- Holds the proximity switch that ends a scissor table's upward travel.
- Datum: the right face of a cross tie in the base (x = 0), the floor (z = 0), and the inner side of the lift arm to be sensed (y = 0, with the switch at negative y).
- Tie: steel tube with a 4 mm wall, from z = 20 to 80 mm, its corners rounded to 8 mm.
- Switch: 30 mm square, 19 mm deep with its nose, 50 g, two M4 screws 18 mm apart along x, whose heads stand 1 mm past the nose. Centre at x = 254 mm, z = 82 mm.
- Sensing gap: 6 mm; the arm must never touch the switch.
- Another lift arm passes overhead, down to z = 150 mm.
- At the top of the lift the hub at the sensed arm's lower end, with its pin, comes over the switch, down to z = 104 mm and out to y = −27 mm.
- Load: an accidental 100 N knock during cleaning.
- 60 a year.

Gap and switch together take 25 mm, so the mounting face lies at y = −25 mm. A flat bar from the tie puts it there with no bend.

Stiffness decides the thickness. A 100 N knock at the switch, 254 mm out, moves a 50 × 12 mm bar by about 0.4 mm. A 5 mm bar would move 5 mm, which is all that the screw heads leave of the 6 mm gap. At the weld, where 22 mm of the bar's height lies on the flat of the tie, between the bar's rounded corner and the tube's, the stress is about 48 MPa.

The bar is 275 mm long, which ends it just past the switch. It stands on edge from z = 47 to 97 mm: the lower part meets the tie for welding, the upper part backs the switch, and the passing arm stays more than 50 mm above. The sensed arm's hub clears bar and switch by only 7 mm. Two M4 threads go right through, 10 mm above the bar's middle. It is S235, laser-cut; the holes for the threads, 3.3 mm, are too small to laser through 12 mm, so they are drilled and then tapped.

The part in FreeCAD (millimetres):

```python
"""Switch arm, drawn flat about its middle: x runs toward the tie, y is up, and the switch sits on the face at z = 12.

The brief's x is 137.5 - x here, its y is z - 37, and its z is y + 72.
"""

import FreeCAD as App
import Part
from FreeCAD import Vector


def through(t, d, spots):
    """Holes down through a plate."""
    return [Part.makeCylinder(d / 2, t, Vector(x, y, t), Vector(0, 0, -1)) for x, y in spots]


SENSOR_SPOTS = [(-9, 0), (9, 0)]
SWITCH_ARM = (275, 50, 12, 3)  # a plate about the origin, on z = 0, with its corner radius
UP_EYE = (117, 10)

w, h, t, r = SWITCH_ARM
SWITCH_ARM_HOLES = through(t, 4, [(x - UP_EYE[0], UP_EYE[1]) for x, _ in SENSOR_SPOTS])  # tapped

blank = Part.makeBox(w, h, t, Vector(-w / 2, -h / 2, 0))
corners = [e for e in blank.Edges if e.BoundBox.ZLength > t / 2]
sheet = blank.makeFillet(r, corners)

for hole in SWITCH_ARM_HOLES:
    sheet = sheet.cut(hole)

result = sheet
Part.show(result)
```
